The cap of a hand pump carries the handle's pivot and closes the bowl. Heights are from the face that lies on the bowl's rim, distances from the pump's axis.
- Rim: 143 mm outside, 126 mm inside, with a groove 3.5 mm deep centred 10 mm below its top. A 3/8-16 UNC set screw with a 6.35 mm dog point locks the cap at any angle up to 148° either way from the place opposite the spout, and holds it down. Past that, the spout is in the way of whatever hangs below the cap's skirt.
- Handle: hub 24 mm wide, 16 mm radius. Pivot 66 mm behind the axis and 69.5 mm up. The bolt has an 11.85 mm shank, and its head and nut sit 48.5 mm apart.
- At the end of its travel, the handle's heel moves forward to a point about 83 mm behind the axis and 24 mm up, and must be stopped there.
- A 10 mm rod passes through, up to 10 mm off the axis to front and rear. Its eye, 4 x 19.6 mm, must pass too.
- Priming water is poured in here.
- Pivot loads: 500 N down, 640 N up. 4,000 a year.

The 640 N upward pull decides where the screw goes. I put it in a V-shaped bracket under the ears, so the lift goes almost straight from pivot to dog point: 640 / 31.7 = 20 MPa in shear.

The cap is grey iron, sand cast with a core for its dished underside. The seat and ears are milled, and the screw's hole is tapped in a jig. The seat is bored to 144 mm, and its mouth is chamfered, so it goes over the rim without cocking.

The ears taper upwards and carry ribs. Only their tops are milled, to a 26 mm gap and 48.5 mm outside, which leaves the hub 1 mm on each side. A bridge 30 mm wide ties the ears together, and its rear face stops the heel.

The top is a dish with a slot of 46 x 17 mm. The slot gives the rod room to swing, lets the eye through, and drains the priming water into the bowl.

The part in CadQuery (millimetres):

```python
"""Cap."""

import cadquery as cq

INCH = 25.4
UNC_3_8 = (3 / 8 * INCH, INCH / 16)
RIM_R = 71.5
BODY_H = 237
LEAD_IN = 1.5  # chamfers on the rim and in the cap
GROOVE_Z = 227
CAP_R, CAP_BOTTOM, CAP_SHOULDER, CAP_TOP = 80, -18, 3.5, 11.5
PIVOT_Y, PIVOT_H, PIVOT_HOLE = -66, 69.5, 12
BRACKET_Y, BRACKET_W, BRACKET_TIP = -85, 47, -28
BRACKET = [(-BRACKET_W / 2, CAP_SHOULDER), (-15, -13, 30), (0, BRACKET_TIP - 4, 8), (15, -13, 30), (BRACKET_W / 2, CAP_SHOULDER)]
EAR_R, RIB_R, EAR_GAP, EAR_SPAN = 15.5, 11.5, 26, 48.5
GAP_DEPTH, PAD_DEPTH = 20, 13  # the ears are faced to so far below the pivot
EAR_PLATE = ((10, BRACKET_W / 2, PIVOT_Y - BRACKET_Y), (11.4, 20, EAR_R))  # inner x, outer x, half length: at the root, at the pivot
EAR_RIB = ((15, 27.5, RIB_R + 2), (16, EAR_SPAN / 2 + 1.7, RIB_R))
BRIDGE_W, BRIDGE_H = 30, 34
BRIDGE = [(BRACKET_Y + 0.3, CAP_SHOULDER), (-58, CAP_SHOULDER), (-73, BRIDGE_H, 4), (BRACKET_Y + 2, BRIDGE_H, 2)]
CAP_SEAT_R, CAP_SEAT_W = RIM_R + 0.5, 12
SLOT_L, SLOT_W = 46, 17
DISH = [(0, -8.5), (26, -8.5, 50), (62, CAP_TOP, 8)]  # takes the priming water
CAP_UNDER = [(CAP_SEAT_R - 1.6, CAP_BOTTOM), (CAP_SEAT_R - 2.2, -1.6, 2), (64, -1.6), (62.5, 3, 1), (57, 2.5, 2), (27.3, -13, 55), (0, -13)]


def outline(corners, plane="XY", origin=(0, 0, 0)):
    """A face through corners (u, v) or (u, v, fillet radius)."""
    face = cq.Face.makeFromWires(cq.Wire.makePolygon([cq.Vector(c[0], c[1], 0) for c in corners], close=True))
    for u, v, radius in (c for c in corners if len(c) == 3):
        corner = min(face.Vertices(), key=lambda p: (p.Center() - cq.Vector(u, v, 0)).Length)
        face = face.fillet2D(radius, [corner])
    return face.moved(cq.Plane.named(plane, origin).location)


def turned(corners):
    """The outline revolved about z."""
    return cq.Workplane(obj=cq.Solid.revolve(outline(corners, "YZ"), 360, cq.Vector(0, 0, 0), cq.Vector(0, 0, 1)))


def seam(first, second, z_min, z_max):
    """A test for the edges along which two joined parts meet, between two heights."""
    def test(edge):
        middle = edge.positionAt(0.5)
        if not z_min <= middle.z <= z_max:
            return False
        point = cq.Vertex.makeVertex(*middle.toTuple())
        return all(point.distance(part.val()) < 0.01 for part in (first, second))
    return test


def cap_bracket():
    """The V under the ears, which holds the set screw's thread."""
    blank = cq.Solid.extrudeLinear(outline(BRACKET, "XZ", (0, -60, 0)), cq.Vector(0, -30, 0))
    front = (
        cq.Workplane("XZ", origin=(0, BRACKET_Y, CAP_SHOULDER))
        .transformed(rotate=(1.5, 0, 0))
        .rect(100, 100)
        .extrude(20)
    )
    seat = cq.Solid.makeCone(CAP_SEAT_R - 0.7, CAP_SEAT_R - 2.3, 40, cq.Vector(0, 0, CAP_SHOULDER - 40))
    return (
        cq.Workplane(obj=blank)
        .cut(front)
        .faces("<Y").edges("not >Z").fillet(2.5)
        .cut(cq.Workplane(obj=seat))
    )


def cap_ears():
    """Two ribbed ears, and the bridge between them that stops the handle."""
    ears = None
    for sections in (EAR_PLATE, EAR_RIB):
        wires = []
        for z, (inner, outer, half) in zip((CAP_SHOULDER, PIVOT_H), sections):
            rear, front = PIVOT_Y - half, PIVOT_Y + half
            section = outline([(inner, rear, 2.5), (outer, rear, 2.5), (outer, front, 2.5), (inner, front, 2.5)], origin=(0, 0, z))
            wires.append(section.outerWire())
        ear = cq.Workplane(obj=cq.Solid.makeLoft(wires))
        ears = ear if ears is None else ears.union(ear)
        rear_half = outline([(inner, PIVOT_Y), (inner, rear, 2.5), (outer, rear, 2.5), (outer, PIVOT_Y)], origin=(0, 0, PIVOT_H))
        top = cq.Solid.revolve(rear_half, 180, cq.Vector(0, PIVOT_Y, PIVOT_H), cq.Vector(-1, PIVOT_Y, PIVOT_H))
        ears = ears.union(cq.Workplane(obj=top))
    bridge = cq.Solid.extrudeLinear(outline(BRIDGE, "YZ", (-BRIDGE_W / 2, 0, 0)), cq.Vector(BRIDGE_W, 0, 0))
    return ears.union(ears.mirror("YZ")).union(cq.Workplane(obj=bridge))


def rod_slot():
    return cq.Workplane("XY").slot2D(SLOT_L, SLOT_W, 90).extrude(-34, taper=2)


def cap_casting():
    """The cap as cast, with stock on its seat and on the faces of its ears."""
    body = turned([*DISH, (74, CAP_TOP, 14), (CAP_R, CAP_SHOULDER), (CAP_R - 1, CAP_BOTTOM, 2), *CAP_UNDER])
    bracket = cap_bracket()
    body = (
        body.union(bracket)
        .edges()
        .filter(seam(body, bracket, CAP_BOTTOM + 1, CAP_SHOULDER - 1))
        .filter(lambda e: BRACKET_Y <= e.positionAt(0.5).y <= -74)
        .fillet(2.5)
    )
    ears = cap_ears()
    return (
        body.union(ears)
        .edges()
        .filter(seam(body, ears, CAP_SHOULDER + 0.1, CAP_TOP + 5))
        .fillet(1.5)
        .cut(rod_slot())
    )


seat = turned([(CAP_SEAT_R - CAP_SEAT_W, 0), (CAP_SEAT_R, 0), (CAP_SEAT_R, CAP_BOTTOM + LEAD_IN), (CAP_SEAT_R + LEAD_IN, CAP_BOTTOM),
               (CAP_SEAT_R + LEAD_IN, BRACKET_TIP - 1), (CAP_SEAT_R - CAP_SEAT_W, BRACKET_TIP - 1)])
gap = cq.Workplane("XY", origin=(0, PIVOT_Y, PIVOT_H - GAP_DEPTH)).rect(EAR_GAP, 60).extrude(60)
pads = cq.Workplane("XY", origin=(0, PIVOT_Y, PIVOT_H - PAD_DEPTH)).rarray(EAR_SPAN + 10, 1, 2, 1).rect(10, 60).extrude(60)
pivot = cq.Workplane("YZ", origin=(0, PIVOT_Y, PIVOT_H)).circle(PIVOT_HOLE / 2).extrude(100, both=True)
set_screw = cq.Workplane("XZ", origin=(0, BRACKET_Y, GROOVE_Z - BODY_H)).circle(UNC_3_8[0] / 2).extrude(-16)

result = cap_casting().cut(seat).cut(gap).cut(pads).cut(pivot).cut(set_screw)
```
